Where a robot's upper arm meets a joint, twelve screw heads and three pins lie open, and something must cover them smoothly yet come off by hand for service. From the housing's face outward, the neighbours are a flange of 109.9 mm diameter up to 6 mm, with a groove from 1 to 4 mm whose floor is 108.2 mm across; M4 heads on a 102 mm circle, up to 10 mm; and a tube of 90 mm diameter beyond, with its pins at 15 mm. The housing is 116 mm across, and the cover should run flush from it. It carries no load but gets knocked and wiped. We need 3,000 a year.

A cover that goes on without screws of its own has to stretch, so this is a boot of EPDM, compression moulded over a core that forms its inside.

Once it is on, the first 10 mm are a band of 116 mm diameter, the same as the housing. From there it tapers to the tube and ends 26 mm out, well past the pins. The band's bore, then 110.3 mm, clears the flange and keeps 0.6 mm from the screw heads; the inside begins to taper only at 10.5 mm, just above them.

Two places grip. The bead is moulded 105.9 mm across for a groove of 108.2, and the end lip 87.7 mm for a tube of 90. Both are 2.3 mm of stretch, between 2 and 3%, so a hand can peel the boot back along the tube. One flank of the bead slopes, the one toward the housing.

The bead's stretch swells the band with it. Moulded at the housing's own 116 mm, the band would come to about 118 mm and stand 1 mm proud of the housing all round. So it is moulded smaller, 113.9 mm outside and 108.0 mm in the bore, and reaches its 116 mm when stretched into place.

CAD program (build123d, mm):

```python
"""Collar. A rubber boot over the flange screws; it is stretched over the flange, and its bead lies in the groove."""

import math
from build123d import *

LEAD = 0.5  # lead-in chamfer
PITCH = {2: 0.4, 2.5: 0.45, 3: 0.5, 4: 0.7, 6: 1, 8: 1, 10: 0.75, 20: 1.5}
SCREW_HEAD = 4  # height of the M4 heads on the flange
ARM_TUBE_D = 90
ARM_FLANGE = 6
COLLAR_BAND, COLLAR, COLLAR_STRETCH = 10, 26, 2.3
COLLAR_GROOVE = (108.2, 1, 4)  # diameter, from, to
COLLAR_MOULD = (108, 113.9)  # the band's bore and outside as moulded; the bead's stretch swells them to 110.3 and the housing's 116


def chamfered(profile):
    """Corners (diameter, z) or (diameter, z, chamfer) of a half section, as points (radius, z)."""
    corners = [Vector(p[0] / 2, p[1]) for p in profile]
    points = []
    for k, (p, here) in enumerate(zip(profile, corners)):
        sides = corners[k - 1], corners[(k + 1) % len(corners)]
        points += [here + (side - here).normalized() * p[2] for side in sides] if len(p) > 2 else [here]
    return [(p.X, p.Y) for p in points]


def section(profile):
    with BuildSketch(Plane.XZ) as sketch:
        Polygon(*chamfered(profile), align=None)
    return sketch.sketch


def round_piece(profile, holes=()):
    with BuildPart() as piece:
        revolve(section(profile), Axis.Z)
        drill(holes)
    return piece.part


def drill_size(h):
    """Diameter and full depth of the drill that goes first."""
    if h.kind == "tap":
        return h.d - PITCH[h.d], h.depth + 2.5 * PITCH[h.d]
    return (h.d - 0.2, h.depth + 0.7) if h.kind == "ream" else (h.d, h.depth)


def drill(patterns):
    for h in patterns:
        profile = [(h.d, -h.depth), (h.d, 0), (0, 0)]
        if h.seat:
            profile[1:2] = [(h.d, -h.seat[1]), (h.seat[0], -h.seat[1]), (h.seat[0], 0)]
        if h.sink:
            profile[1:2] = [(h.d, (h.d - h.sink) / 2), (h.sink, 0)]
        core, depth = drill_size(h)
        point = [(0, -depth - core / 2 / math.tan(math.radians(70))), (core, -depth), (core, -h.depth)]
        cutter = Solid.revolve(section((point if h.blind else [(0, -h.depth)]) + profile).face(), 360, Axis.Z)
        with Locations(h.face), Locations(*h.points):
            add(cutter, mode=Mode.SUBTRACT)


groove, low, high = COLLAR_GROOVE
band, rim = COLLAR_MOULD
lip, floor = ARM_TUBE_D - COLLAR_STRETCH, groove - COLLAR_STRETCH

result = round_piece([(band, 0), (rim, 0, LEAD), (rim, COLLAR_BAND, 1), (ARM_TUBE_D + 3, COLLAR), (lip, COLLAR), (lip, COLLAR - 0.8),
                    (band, ARM_FLANGE + SCREW_HEAD + 0.5), (band, high), (floor, high, 0.2), (floor, low + 1), (band, low)])
```
